On land, a pool cleaner with a long overhang at one end needs nearly 0.5 kg low down at the other end to stay upright. The weight sits on a flat 3.8 mm plastic flange; from the middle of that seat, x toward the overhang, it is held from below by two M5 x 12 screws at x = 2, y = ±17, between upright walls 60.8 mm apart. A springy post, up to 9 mm wide and 4 mm thick, stands at x = -9 and must pass up through it and flex by 1.5 mm toward the overhang. A cover slopes over it at about 45 degrees, from just over 20 mm high at x = -15 to just over 50 mm at x = 15, where a wall stands. It lives in chlorinated water for years; 30,000 a year.

The room is a small wedge, so density counts. Stainless 316 fills it with 0.48 kg and needs no coating that could chip and rust in the pool.

Cold-drawn flat bar of 60 x 30 mm fits between the walls with 0.4 mm at each end; hot-rolled bar can be 1 mm too wide and jam. One 45 degree saw cut makes the sloping top, 20 mm high at the front and 50 at the back, so the section needs no milling and no casting tool.

The M5 threads are 11 mm deep. The screws reach 8.2 mm into them after passing the flange, so they clamp before they bottom. An 11 mm hole at x = -8.5 clears the post and its movement. The holes are drilled in a jig from the square end, then the piece is tumbled to take off the edges and passivated.

The part in build123d (millimetres):

```python
"""Ballast."""

from functools import cache
from math import radians, tan
from build123d import *

ON_BASE = (Align.CENTER, Align.CENTER, Align.MIN)
LEAN = 45
BALLAST_T = 30
BALLAST_WIDTH = 60
BALLAST_HEIGHT = 35
BALLAST_SCREWS = ((2, -17), (2, 17))  # from its middle
TAP_DRILL_D, TAP_DRILL_DEPTH, TAP_DEPTH, DRILL_POINT = 4.2, 14, 11, 118
LATCH_HOLE_X, LATCH_HOLE_D = -8.5, 11  # the latch post stands through it
BOLT_D = 5


def slope(angle):
    return tan(radians(angle))


def side_profile(*points):
    with BuildSketch(Plane.XZ) as profile:
        with BuildLine():
            Polyline(*points, close=True)
        make_face()
    return profile.sketch


def turned(*points):
    """A body of revolution about z, from its points as radius, z."""
    with BuildPart() as body:
        revolve(side_profile(*points), Axis.Z)
    return body.part


@cache
def make_ballast():
    with BuildPart() as ballast:
        Box(BALLAST_T, BALLAST_WIDTH, 2 * BALLAST_HEIGHT, align=ON_BASE)
        split(bisect_by=Plane(Location((0, 0, BALLAST_HEIGHT), (0, -LEAN, 0))), keep=Keep.BOTTOM)
        point = TAP_DRILL_D / 2 / slope(DRILL_POINT / 2)
        with Locations(BALLAST_SCREWS):
            add(turned((0, 0), (BOLT_D / 2, 0), (BOLT_D / 2, TAP_DEPTH), (TAP_DRILL_D / 2, TAP_DEPTH), (TAP_DRILL_D / 2, TAP_DRILL_DEPTH), (0, TAP_DRILL_DEPTH + point)), mode=Mode.SUBTRACT)
        with Locations((LATCH_HOLE_X, 0)):
            Cylinder(LATCH_HOLE_D / 2, BALLAST_HEIGHT, align=ON_BASE, mode=Mode.SUBTRACT)
    return ballast.part


result = make_ballast()
```
